Rain must not enter a drone's body where its arms go in. Each arm is a ground carbon tube of 35 mm, and it passes through a 40 mm hole, coaxial with it, in a plastic shell 1.4 mm thick. The shell is curved there, so the hole's edge does not lie in one plane.

Design the seal between tube and hole. It is put into the hole from outside first; then the tube is pushed through it. It should also keep the tube from chafing the shell when the arm shakes at 40 to 80 Hz. It carries no other load. It sits outdoors in sun and rain for years, and must come off again when an arm is changed. We use 480 a year.

The gap is only 2.5 mm a side, and its edge wanders along the arm, so I use a long sleeve and not a grooved grommet. EPDM stands sun and rain.

The 33 mm bore stretches 6 % onto the tube and grips it. The outside is 39.6 mm at the inner end, which enters the 40 mm hole freely, and grows to 40.4 mm over 18 mm. When the tube goes in, the rubber has to move outward: left free it would swell to 41 to 42 mm, so it presses on the hole's edge wherever that lies.

The outer 8 mm taper to a lip 1.2 mm thick, which lets water run off onto the tube.

It is pressed in a two-part mould. The widest section is the natural parting line, and both ends taper away from it. Without an undercut it also pulls out for an arm change.

At 18 mm from the inner end the outside steps out to 46 mm, and it tapers from there to the lip. Without this shoulder the boot could be pushed into the body with the tube: the tube's end is 2 mm larger than the bore and pushes on the lip, while the sleeve is at most 0.4 mm larger than the hole. The shoulder, 3 mm a side over the hole, stops on the shell from outside where that bulges most, and leaves the sealing to the sleeve. The tube is wetted with soapy water, and the lip is worked over its end by hand before the push.

The model, in CadQuery:

```python
"""Arm boot."""

import cadquery as cq

BOOT_D = 40.4
BOOT_SHOULDER_D = 46  # stops on the shell, round the 40 mm hole
BOOT_BORE = 33
BOOT_L = 26
BOOT_NOSE = 8


def turned(profile):
    """A body of revolution about z from (r, z) corners."""
    return cq.Workplane("XZ").polyline(profile).close().revolve(360, (0, 0, 0), (0, 1, 0))


r, shoulder, bore = BOOT_D / 2, BOOT_SHOULDER_D / 2, BOOT_BORE / 2

result = turned([(bore, 0), (r - 0.4, 0), (r, BOOT_L - BOOT_NOSE), (shoulder, BOOT_L - BOOT_NOSE), (bore + 1.2, BOOT_L), (bore, BOOT_L)])
```
